This cap covers the place where a servo motor's signal lead enters, turns the lead from flat to downward, and takes a 100 N pull on it; IP65, 60,000 a year. From the centre of a flat seat, u rearward and v across, M3 threads 5 mm deep lie at (5, -8.3) and (-5, 8.3), the wires go down a 6.5 x 14 mm slot at (2, 2), the flat ends at u 8.0, where the motor's rear edge rounds off, the motor ends at u 8.8, and up to 20 mm of height is free. A 1.5 mm rubber gasket, notched round the screws and to be pressed to 1.2 mm, lies under the cap; the 6.5 mm lead runs 6 mm above the seat and leaves at (-7.7, -8.7), at 45° toward negative u and v, carrying a rubber grommet 9.6 mm wide and 5 mm long and, further in, a crimped hexagon ring 8 mm across flats, rounded to 8.4 mm across corners, 3 mm long and with two flats upright.

Everything inside can be formed from the open underside, so the cap is a single moulding with no side cores. The corner between the lead's outlet and the screw column at (5, -8.3) is solid. Left hollow, it would be a three-cornered pocket 9.7 mm deep, its short sides 1.4 mm at the rim and 0.4 mm at the top, and the steel that forms it would soon break. The plastic there is up to 4.5 mm thick, three times the walls, so the first mouldings are to be checked for sinking at the rim. The two end faces of the grommet's pocket have 0.5° of draft, closing toward the top; square to the rim, they would drag on the core over 9 mm of depth. At the top the pocket is still 5.2 mm long, for a grommet of 5 mm. Glass-filled PBT resists oil and holds its shape under the screws.

Walls are 1.5 mm with 3.5° of draft, thinning to 1.2 mm beside the grommet and 1.0 mm in front of its top, and the cap is 12.4 mm high. The screw heads sit at 9.8 mm in side recesses, just below the top. M3 x 14 screws then reach 4.2 mm into their threads.

Round each screw a stop reaches 1.2 mm below the rim and meets the metal. It sets the gasket's squeeze, as long as the screw is turned no harder than 0.3 N m. That puts about 500 N on the stop's 11 mm², or 45 MPa; 1 N m would put 150 MPa on it and crush it. At the rear the rim reaches u 8.5, past the end of the flat, so only 1.0 mm of its width presses the gasket there. Whether that keeps water out to IP65 is to be tested.

The lead enters through an arch 6.7 mm wide. Behind it a 9 mm pocket presses the grommet by 0.3 mm a side. Next, the crimped ring drops between two ribs, 1.1 mm thick at the rim and 1.3 to 1.4 mm at the top. A pull on the lead ends there and doesn't reach the wires. The ribs' strength at 100 N is to be tested.

The model, in CadQuery:

```python
"""Encoder cap."""

from math import cos, radians, sin, tan
import cadquery as cq

M3_CLEAR = 3.4
PIN_DRAFT = 0.6
CABLE_H = 6
OUTLET_WALL, OUTLET_DRAFT, OUTLET_R, OUTLET_EDGE_R = 1.5, 3.5, 2, 0.6
OUTLET_RECESS_R, OUTLET_SCREW_Y, OUTLET_SCREW_SEAT = 3.2, 8.3, 9.8
OUTLET_COLUMN_R = 4.3
OUTLET_STOP_D = 5.2
GASKET_GAP = 1.2
ENCODER_CAP = (17, 23.5, 12.4)
ENCODER_CAP_SCREWS = [(5, -OUTLET_SCREW_Y), (-5, OUTLET_SCREW_Y)]
ENCODER_NOSE, NOSE_W = ((-7.7, -8.7), 45), 12
GROMMET_W = 9
GROMMET_L = 5
GROMMET_ROOM = 0.4
GROMMET_DRAFT = 0.5  # on the end faces of the grommet's pocket
CORNER_FILL = 1.2  # fills the corner between the lead's outlet and the screw column beside it, where a core would be too thin
MOUTH_W = 6.7
CRIMP_AF, CRIMP_L, CRIMP_PLAY, ANCHOR_RIB_T = 8, 3, 0.1, 1.2  # a ring crimped on the lead's jacket lies between two ribs of the cap
CRIMP_X = OUTLET_WALL + GROMMET_L + GROMMET_ROOM + ANCHOR_RIB_T + CRIMP_PLAY
ANCHOR_END = CRIMP_X + CRIMP_L + CRIMP_PLAY + ANCHOR_RIB_T


def slope(angle):
    return tan(radians(angle))


def nose_place(nose):
    (x, y), angle = nose
    return cq.Location((x, y, 0), (0, 0, angle))


def rounded_rect(width, length, radius):
    return cq.Sketch().rect(width, length).vertices().fillet(radius)


def encoder_cap_outline():
    (x, y), angle = ENCODER_NOSE
    right, back = ENCODER_CAP[0] / 2, ENCODER_CAP[1] / 2
    dx, dy = NOSE_W / 2 * sin(radians(angle)), NOSE_W / 2 * cos(radians(angle))
    points = [
        (x - dx, y + dy),
        (x + dx, y - dy),
        (x + dx + (-back - y + dy) / slope(angle), -back),
        (right, -back),
        (right, back),
        (-right, back),
        (-right, y + dy + (-right - x + dx) * slope(angle)),
    ]
    return cq.Sketch().polygon(points + points[:1]).vertices(">X or >Y").fillet(OUTLET_R)


def side_slots(z, screws, radius, height, open_ends=False):
    """A slot from each cap screw out through the cap's side; with open_ends, through its corner."""
    out = radius if open_ends else 0
    profile = rounded_rect(2 * (radius + out) + 0.02, 4 * radius, radius)
    slots = cq.Workplane("XY")
    for x, y in screws:
        place = (x + out * x / abs(x), y + radius * y / abs(y), z)
        slots.add(cq.Workplane("XY", origin=place).placeSketch(profile).extrude(height, taper=-1))
    return slots


def arch(width, at):
    """An arch round the lead, across x at that distance behind the nose."""
    lean = CABLE_H * slope(1)
    return (
        cq.Workplane("YZ", origin=(at, 0, 0))
        .moveTo(-width / 2, CABLE_H)
        .lineTo(-width / 2 - lean, 0)
        .lineTo(width / 2 + lean, 0)
        .lineTo(width / 2, CABLE_H)
        .threePointArc((0, CABLE_H + width / 2), (-width / 2, CABLE_H))
        .close()
    )


def outlet_skin(height, screws):
    return (
        cq.Workplane("XY", origin=(0, 0, GASKET_GAP))
        .placeSketch(encoder_cap_outline())
        .extrude(height - GASKET_GAP, taper=OUTLET_DRAFT)
        .faces(">Z")
        .edges()
        .fillet(OUTLET_EDGE_R)
        .cut(side_slots(OUTLET_SCREW_SEAT, screws, OUTLET_RECESS_R, height))
    )


def outlet_room(height, screws, nose):
    """Under a cap: the wires' room between the screw columns, the lead's mouth, the grommet's pocket, and the crimp ring's between its two ribs."""
    grommet = (
        cq.Workplane("XY")
        .center(OUTLET_WALL + (GROMMET_L + GROMMET_ROOM) / 2, 0)
        .rect(GROMMET_L + GROMMET_ROOM, 2 * GROMMET_W)
        .extrude(height, taper=GROMMET_DRAFT)
    )
    crimp = (
        cq.Workplane("XY")
        .center(CRIMP_X + CRIMP_L / 2, 0)
        .rect(CRIMP_L + 4 * CRIMP_PLAY, CRIMP_AF + 4 * CRIMP_PLAY)
        .extrude(CABLE_H + CRIMP_AF / 2 + 3 * CRIMP_PLAY, taper=PIN_DRAFT)
    )
    pocket = (
        arch(GROMMET_W, 0)
        .extrude(GROMMET_L + GROMMET_ROOM + 2 * OUTLET_WALL)
        .intersect(grommet)
        .union(arch(MOUTH_W, -1).extrude(ANCHOR_END + 2))
        .union(crimp)
    )
    surround = (
        cq.Workplane("XY")
        .center(ANCHOR_END / 2, -CORNER_FILL / 2)
        .rect(ANCHOR_END, GROMMET_W + 2 * OUTLET_WALL + CORNER_FILL)
        .extrude(height, taper=-1)
    )
    inside = rounded_rect(
        ENCODER_CAP[0] - 2 * OUTLET_WALL, ENCODER_CAP[1] - 2 * OUTLET_WALL, OUTLET_R - OUTLET_WALL / 3
    )
    return (
        cq.Workplane("XY", origin=(0, 0, GASKET_GAP))
        .placeSketch(inside)
        .extrude(height - OUTLET_WALL - GASKET_GAP, taper=OUTLET_DRAFT)
        .cut(side_slots(GASKET_GAP, screws, OUTLET_COLUMN_R, height, open_ends=True))
        .cut(cq.Workplane(obj=surround.val().moved(nose_place(nose))))
        .union(cq.Workplane(obj=pocket.val().moved(nose_place(nose))))
    )


height = ENCODER_CAP[2]
screws = ENCODER_CAP_SCREWS
nose = ENCODER_NOSE

stops = cq.Workplane("XY").pushPoints(screws).circle(OUTLET_STOP_D / 2).extrude(GASKET_GAP)
screw_holes = (
    cq.Workplane("XY")
    .pushPoints(screws)
    .circle(M3_CLEAR / 2 + 0.1)
    .extrude(height, taper=PIN_DRAFT)
)

result = (
    outlet_skin(height, screws)
    .cut(outlet_room(height, screws, nose))
    .union(stops)
    .cut(screw_holes)
)
```
